Ten small wheels a year are needed for powered fingers. Each wheel stands still while a worm walks round it and carries the finger along.

- Worm: hardened steel, right-hand, single start, module 0.5, 6 mm pitch diameter. Its axis is 9.25 mm from the wheel's, and the ratio is 25:1.
- The wheel sits in a slot 4.1 mm wide with 7.2 mm of room below its axis.
- A 3 mm spindle passes through and turns in it with the finger.
- A 2 mm pin, 3.9 mm from the axis, crosses the slot from cheek to cheek and can hold the wheel.
- The stalled motor puts 0.8 N m on the wheel.
- The finger swings 90°, greased, under a closed glove.

The wheel slides against hardened steel and also serves as the spindle's bearing, so phosphor bronze suits both. It has 25 teeth of module 0.5, which with the 6 mm worm gives the 9.25 mm between axes.

At a pitch radius of 6.25 mm, 0.8 N m becomes 128 N on the teeth. Straight teeth would meet the worm near a point. I turn the blank with a throat and hob it with a cutter 1.2 times the worm's diameter, so the teeth wrap round the worm across the full 4 mm width. The rim is then topped to 14 mm, which leaves 0.2 mm to the slot's floor.

The 3.04 mm bore lets the spindle run. One 2 mm hole takes the lock pin: 0.8 N m at 3.9 mm is 205 N, or 26 MPa on the bronze. The hole leaves 1.4 mm of metal to the bore and 0.7 mm to the tooth roots.

CAD program (CadQuery, mm):

```python
"""Digit wheel."""

import math
import cadquery as cq

RUNS = 0.04
HOB_OVER = 1.2
DIGIT_MODULE, DIGIT_TEETH, DIGIT_WORM_D = 0.5, 25, 6  # single start, lead angle 4.8 degrees; the bronze teeth shear at 4.5 N m, over five times the stall
DIGIT_WHEEL_W = 4
DIGIT_WHEEL_D = 14
SPINDLE_D, LOCK_PIN_D, LOCK_PIN_R, LOCK_PIN_ANGLE = 3, 2, 3.9, -40
LOCK_PIN = (LOCK_PIN_R * math.cos(math.radians(LOCK_PIN_ANGLE)), LOCK_PIN_R * math.sin(math.radians(LOCK_PIN_ANGLE)))


def flank(module, count, shift, backlash, rim):
    """Radii from root to tip, each with half the tooth's angle there; 20 degree involute. A worm wheel's teeth end at its rim."""
    angle, pitch = math.radians(20), module * count / 2
    base, root, tip = pitch * math.cos(angle), pitch + module * (shift - 1.25), pitch + module * (shift + 1)
    half = (module * (math.pi / 2 + 2 * shift * math.tan(angle)) - backlash) / (2 * pitch) + math.tan(angle) - angle
    tip = min(tip, rim / 2)
    rolled = lambda r: math.acos(min(1, base / r))
    return [(r, half - math.tan(rolled(r)) + rolled(r)) for r in (root, (root + tip) / 2, tip)]


def teeth(plane, module, count, shift, rim):
    """A gear's outline on the given workplane, with a tooth on its +x."""
    rows, step = flank(module, count, shift, backlash(module), rim), 2 * math.pi / count
    outline = plane
    for k in range(count):
        up, down = ([(r * math.cos(k * step + s * a), r * math.sin(k * step + s * a)) for r, a in rows] for s in (-1, 1))
        outline = outline.lineTo(*up[0]) if k else outline.moveTo(*up[0])
        outline = outline.threePointArc(up[1], up[2]).lineTo(*down[2]).threePointArc(down[1], down[0])
    return outline.close().val()


def backlash(module):
    return round(0.06 * module, 2)


def throat(worm_d, z):
    """How far a worm wheel's teeth move outward at z from its middle, to wrap round the worm."""
    radius = HOB_OVER * worm_d / 2
    return radius - math.sqrt(radius**2 - z**2)


def throated_rim(module, count, worm_d, width, rim):
    """The toothed blank of a wheel for a right-hand worm, about z = 0."""
    def outline_at(z):
        plane = cq.Workplane("XY", origin=(0, 0, z)).transformed(rotate=(0, 0, math.degrees(z / worm_d * 2 / count)))
        return teeth(plane, module, count, throat(worm_d, abs(z)) / module, rim)
    return cq.Workplane(obj=cq.Solid.makeLoft([outline_at(k * width / 4) for k in range(-2, 3)]))


# z runs along the spindle, x toward the worm when the finger is straight, y up from the slot's floor
spindle_hole = cq.Workplane("XY").circle((SPINDLE_D + RUNS) / 2).extrude(DIGIT_WHEEL_W, both=True)
lock_pin_hole = (
    cq.Workplane("XY")
    .center(-LOCK_PIN[0], LOCK_PIN[1])
    .circle(LOCK_PIN_D / 2)
    .extrude(DIGIT_WHEEL_W, both=True)
)
wheel = (
    throated_rim(DIGIT_MODULE, DIGIT_TEETH, DIGIT_WORM_D, DIGIT_WHEEL_W, DIGIT_WHEEL_D)
    .cut(spindle_hole)
    .cut(lock_pin_hole)
)

result = wheel
```
